The drone's two-bladed propeller folds for transport, and this part joins its blades to the motor. Take the motor's flat top as z = 0, on the shaft's axis.

Below: the shaft's head stands up 3 mm, 23.94 mm across, and centres the part. Four M4 threads lie on a 35 mm circle.

Above: each blade root is 10 mm thick and 32 mm wide with a round end. It turns on a 12 mm sleeve, 13.7 mm long, whose axis is 40 mm from the shaft. An M8 bolt clamps the sleeve between your part and a 3 mm cover plate on top. The blades must swing at least 89 degrees each way, and stop before they strike anything else.

Top speed is 3,380 rpm. A blade weighs 150 g, with its centre of mass about 240 mm from the shaft. Thrust peaks at 350 N and torque at 18 N m. Four per aircraft, 1,200 a year.

The blades' pull governs: 0.15 kg × 0.24 m × (354 rad/s)² = 4.5 kN each. I mill the hub from 7075, whose strength also suits the M8 threads cut straight into it.

An 8 mm plate carries the pivots on ears 26 mm wide. Beside the thread 18 × 8 mm remains, so the pull makes at most 31 MPa of average tension there; the cover keeps the ears from bending.

In the middle a 47 mm boss rises 13.7 mm above the plate, exactly the sleeves' length, so the cover lies flat on boss and sleeves. The boss is also the blades' stop. If it were only round, their 32 mm roots would meet it after 99 degrees, and that is too late: the blades reach 506 mm from their pivots, and when both are laid back on the same side they touch each other at about 94 degrees. So the boss is filled out at its full height to a rectangle 47 mm along the line of the pivots and 26 mm across, whose corners stop the roots at 92 degrees, past the 89 needed. Where the rectangle runs into the round, a 4 mm radius lets the cutter in.

Four through holes take M4 screws down into the motor. A 24 mm recess, 3.2 mm deep, centres on the shaft's head without bottoming, and a 20 mm bore above it saves weight. Seat, recess and pivot threads are cut in one set-up, because they decide the balance.

The part in build123d (millimetres):

```python
"""Propeller hub, drawn with the motor's flat top at z = 97. The corners of its boss stop the folding blades."""

import math
from build123d import *

CAP_TOP = 97
SHAFT_HEAD_D = 24
SHAFT_HEAD = 3
BLADE_PIVOT = 40
BLADE_ROOT_T = 10
BLADE_WASHER = 1.5
WAVE_GAP = 0.7
PIVOT_H = BLADE_ROOT_T + 2 * BLADE_WASHER + WAVE_GAP
HUB_BOSS_D = 47
HUB_END_D = 26
HUB_PLATE = 8
HUB_SCREW_R = 17.5
HUB_TOP = CAP_TOP + HUB_PLATE + PIVOT_H
Z = Vector(0, 0, 1)
CLEAR = {3: 3.4, 4: 4.5, 5: 5.5, 6: 6.6, 8: 8.4}
UP = (Align.CENTER, Align.CENTER, Align.MIN)
CUT = Mode.SUBTRACT


def tan(degrees):
    return math.tan(math.radians(degrees))


def facing(point, axis=Z):
    """The place at point whose z runs along axis."""
    return Plane(origin=point, z_dir=axis).location


def post(point, axis, d, length, mode=Mode.ADD, taper=0):
    """A round boss that stands on point, narrowing by taper degrees a side."""
    with Locations(facing(point, axis)):
        if taper:
            return Cone(d / 2, d / 2 - length * tan(taper), length, align=UP, mode=mode)
        return Cylinder(d / 2, length, align=UP, mode=mode)


def bore(point, axis, d, depth):
    """A hole that enters at point and runs along axis."""
    post(point, axis, d, depth, CUT)


def lead_in(point, axis, d, size=0.5):
    """Chamfers the mouth of a hole that runs along axis."""
    post(point, axis, d + 2 * size, size, CUT, taper=45)


def hub_outline():
    with BuildSketch() as outline:
        Circle(HUB_BOSS_D / 2 + 2)
        SlotCenterToCenter(2 * BLADE_PIVOT, HUB_END_D)
        fillet(outline.vertices().filter_by(lambda v: HUB_END_D / 4 < abs(v.Y) and abs(v.X) < BLADE_PIVOT - 1), 12)
    return outline.sketch


def boss_outline():
    """Round, and filled out to a rectangle whose corners stop the blades' roots at 92 degrees."""
    with BuildSketch() as outline:
        Circle(HUB_BOSS_D / 2)
        Rectangle(HUB_BOSS_D - 6, 2 * HUB_BOSS_D, mode=Mode.INTERSECT)  # the next rectangle covers what this trims
        Rectangle(HUB_BOSS_D, HUB_END_D)
        fillet(outline.vertices().filter_by(lambda v: abs(v.X) < HUB_BOSS_D / 2 - 1), 4)
    return outline.sketch


HUB_BORE, HUB_PILOT = 20, SHAFT_HEAD + 0.2

with BuildPart() as part:
    extrude(Plane.XY.offset(CAP_TOP) * hub_outline(), HUB_PLATE)
    extrude(Plane.XY.offset(CAP_TOP) * boss_outline(), HUB_TOP - CAP_TOP, dir=Z)
    with Locations((0, 0, HUB_TOP)):
        Hole(HUB_BORE / 2)
        with PolarLocations(HUB_SCREW_R, 4, 45):
            Hole(CLEAR[4] / 2)
        with PolarLocations(BLADE_PIVOT, 2):
            Hole(4)
    bore((0, 0, CAP_TOP), Z, SHAFT_HEAD_D, HUB_PILOT)
    lead_in((0, 0, CAP_TOP), Z, SHAFT_HEAD_D)

result = part.part
```
